Fingers and stones must be kept from the blades of a robotic mower, and the same piece serves as the handwheel that sets the cutting height, at up to 1 N m.

Take the blades' plane as zero, up positive, radii from the disc's axis, in mm. The guard screws to the underside of a cup at 16, with three 2.9 mm screws on radius 26.5. Motor screw heads fill radius 18 below the cup. The blade corners sweep radius 80; the disc's bosses reach up to 9.8 at radius 62, and the blade screws' heads down to −2.6. At the highest setting the chassis floor lands on 16. A caster passes at radius 94.

A 12 mm finger must not get in from the side at blade level. The mower can push against a stone with 25 N. Wet grass, 40,000 a year.

PP suits this piece: it is tough, cheap and sheds wet grass. It is moulded as a shallow dish with a 2.5 mm wall, its top flat at 16 mm to meet cup and chassis floor. A 42 mm hole clears the motor's screw heads.

A closed rim at blade level would keep the grass out as well as the finger. So the wall stops 4 mm above the blades, and 40 teeth run on to 3 mm below them. The gaps are 9.5 mm at the narrowest, and the teeth stand 4 mm outside the blades' sweep. At their outer edges, on radius 88, the gaps are 10.2 mm. A rounded 12 mm fingertip jams there after 6 − √(6² − 5.1²) = 2.8 mm, about 5 mm short of the sweep. A soft finger can be squeezed further in, which needs a test.

The teeth continue up the outside as ribs. At radius 88 mm they give a hand good grip: 1 N m takes only 11 N. They stay 6 mm clear of the caster.

A stone that pushes one tooth inwards with 25 N bends its root with about 16 MPa, half of what PP yields at. A stone caught between two teeth pushes one sideways, and this sets their thickness. With teeth of 2 mm, 25 N x 7 mm would give 53 MPa at the root: the tooth would bend for good or snap, and the wider gap would let a finger in to the blades. So teeth and ribs are 3.5 mm thick, and 3.7 mm where they meet, which brings the sideways stress down to 19 MPa. As they are thicker than the wall, they take about twice as long to cool and may leave sink marks, which do no harm under the mower.

The part in build123d (millimetres):

```python
"""Blade guard. With the mower switched off, the user turns it by its ribs to set the height."""

import math
from build123d import *

SMALL_CLEAR = 3.2
DRAFT = 0.75
RIB_T = 1.8
GUARD_R, GUARD_Z, GUARD_T, GUARD_RIM_Z, GUARD_HOLE, GUARD_SCREW_R = 86, 13.5, 2.5, 4, 42, 26.5
GUARD_GRIPS, GUARD_GRIP_T, GUARD_COMB_Z = 40, 3.5, -3  # the grips run on past the blades as a comb, too close for a 12 mm finger and thick enough for a stone caught in it
CUP_Z = GUARD_Z + GUARD_T


def tan(degrees):
    return math.tan(math.radians(degrees))


def polar(r, degrees):
    return r * math.cos(math.radians(degrees)), r * math.sin(math.radians(degrees))


def rod(d, z0, z1, at=(0, 0)):
    return Solid.make_cylinder(d / 2, abs(z1 - z0), Plane((*at, min(z0, z1))))


def rib(a, b, root, tip, thickness=RIB_T, draft=DRAFT):
    """A drafted rib from a to b; thickness is that of its tip."""
    way, grow = Vector(b) - Vector(a), 2 * abs(tip - root) * tan(draft)
    planes = [Plane((Vector(a) + Vector(b)) / 2 + Vector(0, 0, z), x_dir=way, z_dir=(0, 0, 1)) for z in (root, tip)]
    return Solid.make_loft([Wire.make_rect(way.length + g, thickness + g, p) for g, p in zip((grow, 0), planes)], ruled=True)


def turned(points):
    """A profile of corners (r, z), revolved about z."""
    return Solid.revolve(Face(Wire.make_polygon([(r, 0, z) for r, z in points])), 360, Axis.Z)


def guard_screws():
    return [polar(GUARD_SCREW_R, a) for a in (90, 210, 330)]


def guard_body(wall):
    top = CUP_Z - wall
    return turned([(0, GUARD_RIM_Z - wall), (GUARD_R - wall, GUARD_RIM_Z - wall), (GUARD_R - wall - 0.3, GUARD_RIM_Z + 3 - wall / 3), (GUARD_R - 10 - wall / 3, top), (0, top)])


grips = range(0, 360, 360 // GUARD_GRIPS)
with BuildPart() as guard:
    add(guard_body(0))
    add([rib(polar(GUARD_R - 8, a), polar(GUARD_R + 2, a), GUARD_RIM_Z, GUARD_Z - 1, GUARD_GRIP_T) for a in grips])
    add([guard_body(GUARD_T), rod(GUARD_HOLE, GUARD_Z, CUP_Z), *(rod(SMALL_CLEAR, GUARD_Z, CUP_Z, p) for p in guard_screws())], mode=Mode.SUBTRACT)
    add([rib(polar(GUARD_R - 2, a), polar(GUARD_R + 2, a), GUARD_RIM_Z, GUARD_COMB_Z, GUARD_GRIP_T) for a in grips])

result = guard.part
```
